- Where a robot's forearm begins, its cables come out of a pipe on the roll axis. This part holds them just beyond the mouth.
- Datum: the roll axis, where it meets the flat flange face around the pipe. The bore is 18.5 mm.
- Sixteen M3 screws, 22.5° apart on a 54 mm circle, already clamp that flange. Their 5.5 mm heads sit on the face, two of them astride the lowest point.
- The bundle is about 11 mm thick. Strap it 14 mm ahead of the face, its centre 3.5 mm below the axis.
- The forearm casting is slid on afterwards, with a 61 mm bore round the same axis. Everything must pass inside it.
- The roll joint twists the cables 190° each way behind this point; allow a 50 N pull across.
- Yearly need: 1,500.

There is no free thread near the pipe, but there is a ring of screws. The bracket goes under the two lowest heads, so it needs no fastener of its own.

It is laser cut from 1.9 mm S355, bent once and zinc plated. The foot is 17.2 mm wide, which keeps 3.6 mm from the next screw heads. Its outer corners are rounded by 3 mm: square ones would reach 30.5 mm from the axis and touch the forearm's bore, while the rounded ones stay 0.6 mm inside.

The leg stands forward with its upper face 9.1 mm below the axis. That is level with the edge of the 18.5 mm bore, so the cables leave the pipe straight and lie on it. The tongue is 11 mm wide and ends in an 18 mm head that keeps the strap on. With 50 N at 14 mm the bend sees 700 / (11 × 1.9² / 6) = 106 MPa.

The part in build123d (millimetres):

```python
"""Fork bracket. The origin lies on the flange face, 27 mm below the roll axis; y points up to that axis, z forward."""

from collections import namedtuple
from math import acos, atan2, cos, degrees, hypot, pi, radians, sin
from build123d import *

POINT = 0.3  # a drill's point, in diameters
PITCH = {2.5: 0.45, 3: 0.5, 4: 0.7, 5: 0.8, 6: 1, 8: 1.25, 10: 1, 12: 1}  # M10 and M12 are fine
CLEAR = {2.5: 2.9, 3: 3.4, 4: 4.5, 5: 5.5, 6: 6.6}
STEEL_SHEET = 1.9
BEND_R, BEND_K, TONGUE = 3, 0.43, 11
RING_4_CIRCLE = 54


def polar(radius, angle, centre=(0, 0)):
    return centre[0] + radius * cos(radians(angle)), centre[1] + radius * sin(radians(angle))


def level(z, way=1):
    return Plane((0, 0, z), (1, 0, 0), (0, 0, way))


def corners(*points):
    """The circles that round an anticlockwise polygon of (x, y, radius)."""
    circles = []
    for before, (x, y, r), after in zip(points[-1:] + points[:-1], points, points[1:] + points[:1]):
        a, b = (Vector(p[0] - x, p[1] - y).normalized() for p in (before, after))
        centre = Vector(x, y) + (a + b).normalized() * (r / sin(acos(a.dot(b)) / 2))
        circles.append((centre.X, centre.Y, r if b.cross(a).Z > 0 else -r))
    return circles


def outline(circles, inset=0):
    """The wire of arcs and tangents that runs anticlockwise round the circles."""
    circles = [(x, y, r - inset) for x, y, r in circles]
    if len(circles) == 1:
        return Wire.make_circle(circles[0][2], Plane(circles[0][:2]))
    pairs = list(zip(circles, circles[1:] + circles[:1]))
    normals = [degrees(atan2(b[1] - a[1], b[0] - a[0]) - acos((a[2] - b[2]) / hypot(b[0] - a[0], b[1] - a[1]))) for a, b in pairs]
    edges = []
    for k, (a, b) in enumerate(pairs):
        enter, leave = normals[k - 1], normals[k]
        turn = (leave - enter) % 360 - (360 if a[2] < 0 else 0)
        edges.append(Edge.make_three_point_arc(*(polar(a[2], t, a) for t in (enter, enter + turn / 2, leave))))
        edges.append(Edge.make_line(polar(a[2], leave, a), polar(b[2], leave, b)))
    return Wire(edges)


def spun(points, plane=Plane.XY):
    """A profile of (radius, height), revolved about the plane's normal."""
    return plane * Solid.revolve(Face(Wire.make_polygon([(r, 0, z) for r, z in points])), 360, Axis.Z)


def stairs(start, steps):
    """The profile of (diameter, end) steps that follow each other from a start height."""
    points = []
    for diameter, end in steps:
        points += [(diameter / 2, start), (diameter / 2, end)]
        start = end
    return points


class Holes(namedtuple("Holes", "plane points kind d depth")):
    """Holes that are "drilled", "flat" bottomed, "tapped" or "reamed" to a depth."""

    def pilot(self):
        """The drill's diameter, and the depth of that diameter."""
        if self.kind == "tapped":
            return round(self.d - PITCH[self.d] + 0.001, 2 if self.d < 3 else 1), self.depth + 1.6 * PITCH[self.d]
        return (round(self.d - 0.2, 1), self.depth + 1) if self.kind == "reamed" else (self.d, self.depth)

    def solids(self):
        drill, deep = self.pilot()
        steps = [(self.d, -self.depth)] + [(drill, -deep)] * (drill < self.d)
        hole = spun([(0, 0), *stairs(0, steps), (0, -deep - POINT * drill * (self.kind != "flat"))])
        return [self.plane * Pos(*p[:2]) * hole for p in self.points]


def machine(cuts):
    """Takes the machined features off the part that is being built."""
    for feature in cuts:
        add(feature.solids(), mode=Mode.SUBTRACT, clean=False)


Flat = namedtuple("Flat", "thickness circles windows tapped", defaults=((), ()))


def sheet_piece(flat):
    with BuildPart() as part:
        with BuildSketch():
            add(Face(outline(flat.circles)))
            add([Face(outline(window)) for window in flat.windows], mode=Mode.SUBTRACT)
        extrude(amount=flat.thickness)
        machine(sheet_threads(flat))
    return part.part


def sheet_threads(flat):
    return [Holes(level(flat.thickness), points, "tapped", screw, flat.thickness + 2.5 * PITCH[screw]) for screw, points in flat.tapped]


def rounds(points, diameter):
    return [[(x, y, diameter / 2)] for x, y in points]


def tie_flat(holes, screw, length, root=7):
    """A foot, and a tongue with a head that keeps a cable tie from slipping off."""
    wide, heel = (holes[1][0] + 4.3, -5) if screw == 4 else (8.6, -2.3)
    half = [(wide, heel, 3), (wide, root, 2), (TONGUE / 2, root, 1), (TONGUE / 2, length - 4, 1), (9, length - 4, 1.5), (9, length, 1.5)]
    return Flat(STEEL_SHEET, corners(*half, *[(-x, y, r) for x, y, r in reversed(half)]), rounds(holes, CLEAR[screw]))


class Bracket(namedtuple("Bracket", "holes screw foot leg root", defaults=(7,))):
    """A tie plate whose tongue is bent up square, a foot's length from its holes."""
    allowance = pi / 2 * (BEND_R + BEND_K * STEEL_SHEET)

    def flat(self):
        return tie_flat(self.holes, self.screw, self.foot + self.allowance + self.leg, self.root)


FORK_TIE = Bracket([polar(RING_4_CIRCLE / 2, angle, (0, RING_4_CIRCLE / 2)) for angle in (258.75, 281.25)], 3, 13, 20)
bracket = FORK_TIE

blank, line = sheet_piece(bracket.flat()), Axis((0, bracket.foot, STEEL_SHEET + BEND_R), (1, 0, 0))
leg = split(blank, Plane.XZ.offset(-bracket.foot - bracket.allowance), Keep.BOTTOM)
with BuildPart() as part:
    add(blank)
    split(bisect_by=Plane.XZ.offset(-bracket.foot))
    revolve(part.faces().sort_by(Axis.Y)[-1], line, 90)
    add((Pos(0, -bracket.allowance) * leg).rotate(line, 90))

result = part.part
```
